Pushing the piston of a mortar gun is this part's job: up to 1,930 N, with as much as 355 mm of its length standing free. Its front end passes through a 4 mm steel plate with a 6.4 mm hole and 5.5 mm of piston, and takes an M6 lock nut up to 7 mm high, which must stay below the piston's face, 8 mm in front of the nut's seat. At the back a knob with an M6 x 10 insert seats 435.5 mm behind the steel plate. Hardened plates of 50 and 52 HRC grip it anywhere between by their hole edges, the guides will be bored to suit but to no more than 9 mm, and 50,000 are needed a year for use in wet grit.

Buckling sets the diameter. As a pin-ended column 355 mm long, an 8 mm steel rod holds π² x 210,000 x 201 / 355² = 3,300 N. A 7 mm rod would hold about 1,940 N, with no margin left.

- I take drawn C45 bar and leave it at its size, so only the ends are turned.
- The run between the threads is induction hardened to 44 HRC. The edges of the plates can still bite, but they do not plough it up. Zinc plating keeps off rust.
- The front stub is 17 mm long. The stack and the nut take up to 16.5 mm, and its tip stays 0.5 mm below the piston's face.
- The shoulder behind the steel plate carries the thrust on the ring between 6.4 and 8 mm: 1,930 / 18.1 = 107 MPa.
- The rear stub is 10 mm long with a 2 mm relief at its root, so the knob seats square on the shoulder.

The part in CadQuery (millimetres):

```python
"""Rod. The piston's shoulder lies at z = 0."""

import cadquery as cq

BARREL_L = 380
CAP_FLOOR = 4
TAKE_UP = 0.2
ROD_D = 8
STUB_D = 6
PISTON_STUB_L = 17
KNOB_STUB_L = 10
RELIEF_W = 2
KNOB_X = 68.8
PISTON_L = 13.5
BACKING_T = 4
BARREL_END = -CAP_FLOOR - BARREL_L
FLANGE_BACK = BARREL_END - TAKE_UP
PISTON_BACK = FLANGE_BACK + PISTON_L
ROD_SHOULDER = PISTON_BACK + BACKING_T
ROD_L = KNOB_X - ROD_SHOULDER

r, stub, tip, end = ROD_D / 2, STUB_D / 2, -PISTON_STUB_L, ROD_L + KNOB_STUB_L

result = (
    cq.Workplane("XZ")
    .polyline([
        (0, tip), (stub - 0.7, tip), (stub, tip + 0.7), (stub, 0), (r, 0), (r, ROD_L), (stub - 0.7, ROD_L),
        (stub - 0.7, ROD_L + RELIEF_W), (stub, ROD_L + RELIEF_W), (stub, end - 0.7), (stub - 0.7, end), (0, end),
    ])
    .close()
    .revolve(360, (0, 0, 0), (0, 1, 0))
)
```
